- Joins a robot's screen to its column. One person should be able to hang the screen first and screw it on afterwards.
- Datum: the screen's centre, on the back of its housing; x across, y up.
- Column: flat front 19.55 mm behind the datum, 140 mm wide; M5 threads at x = ±32, y = −229, −184, −59 and 71; a lead hole with a 31 mm grommet lip at (0, 6).
- Screen: two studs of 4.2 mm at x = ±62, y = 76, which stand 3.2 mm out of the housing's back and end in 7 mm washers. M4 threads at x = ±81, y = −209, −64 and 81; their screws come from behind, beside the column.
- Load: 4 kg of screen, and a 50 N push on its edge 152 mm from the middle.
- Yearly need: 100.

Column threads in the middle and screen threads outside them, 19.55 mm apart in depth, call for a hat section. I laser-cut it from 1.9 mm 5052-H32, which takes the 2 mm inside bends, and powder coat it.

The crown is 96 mm wide and takes eight M5 screws. The flanges reach x = ±86, with 5 mm holes for the M4 screws so that the screen can be squared up.

For hanging, each flange has a slot 4.8 mm wide, open at the top with a flared mouth. The studs drop in and rest at y = 76, and the washers keep the screen from falling forward. Each then carries about 20 N.

A 50 N push on the screen's edge loads the nearer flange with 50 × (152 + 81)/162 = 72 N. If only a third of the 330 mm length works, that is about 36 MPa at the bend. A 38 mm hole clears the grommet.

CAD program (CadQuery, mm):

```python
"""Screen bracket."""

import math

import cadquery as cq

SIDES = (1, -1)
CLEAR = {2: 2.4, 3: 3.4, 4: 4.5, 5: 5.5, 6: 6.6, 8: 9.0}
bend_r = 2
standoff_d = 4.2


def both(points):
    """The points and their mirror images across the middle plane."""
    return [(s * x, y) for x, y in points for s in SIDES]


seam = 0.5
splice_x = 32
bracket_rows = (965, 1010, 1135, 1265)
head_way_z = 1200
screen_z = 1194
spine_t = 19.05
head_screws = both([(81, y) for y in (-209, -64, 81, 191, 234)])
bracket_t, bracket_w, bracket_span, bracket_y = 1.9, 96, 172, (-239, 91)
hatch_y, hang_studs, hang_slot = 150, both([(62, 76)]), 4.8
bracket_h = spine_t + seam


def hat(width, high, span, t, ends):
    """A bent hat section along Y between the ends, its feet on z = 0."""
    w, s = width / 2, span / 2
    half = [(w - t, high - t), (w - t, 0), (s, 0), (s, t), (w, t), (w, high)]
    body = (
        cq.Workplane("XZ", origin=(0, sum(ends) / 2, 0))
        .polyline(half + [(-x, z) for x, z in reversed(half)])
        .close()
        .extrude((ends[1] - ends[0]) / 2, both=True)
    )
    for radius, corners in ((bend_r, (half[0], half[4])), (bend_r + t, (half[1], half[5]))):
        body = (
            body.edges("|Y")
            .filter(lambda e: any(abs(abs(e.Center().x) - x) + abs(e.Center().z - z) < 1e-4 for x, z in corners))
            .fillet(radius)
        )
    return body


def dots(points, d, high):
    return cq.Workplane("XY").pushPoints(points).circle(d / 2).extrude(high)


bracket_hat = (bracket_w, bracket_h, bracket_span, bracket_t)
bracket_holes = {CLEAR[5]: both([(splice_x, z - screen_z) for z in bracket_rows]), 38: [(0, head_way_z - screen_z), (0, -100), (0, -150)]}
bracket_screws = [p for p in head_screws if p[1] < hatch_y]


def hang_slots(places, high):
    """Open at the top of the bracket's flanges, with a flared mouth; the screen's studs drop in and carry it."""
    slots = (
        cq.Workplane("XY")
        .pushPoints([(x, y - standoff_d / 2 + 30 / 2) for x, y in places])
        .rect(hang_slot, 30)
        .extrude(high)
        .edges("|Z")
        .fillet(2)
    )
    mouths = (
        cq.Workplane("XY")
        .pushPoints([(x, bracket_y[1]) for x, y in places])
        .polygon(4, 2 * hang_slot * math.sqrt(2))
        .extrude(high)
    )
    return slots.union(mouths)


bracket = (
    hat(*bracket_hat, bracket_y)
    .cut(dots(bracket_screws, 5, bracket_t))
    .cut(hang_slots(hang_studs, bracket_t))
)
for d, points in bracket_holes.items():
    bracket = bracket.cut(dots(points, d, bracket_h))

result = bracket
```
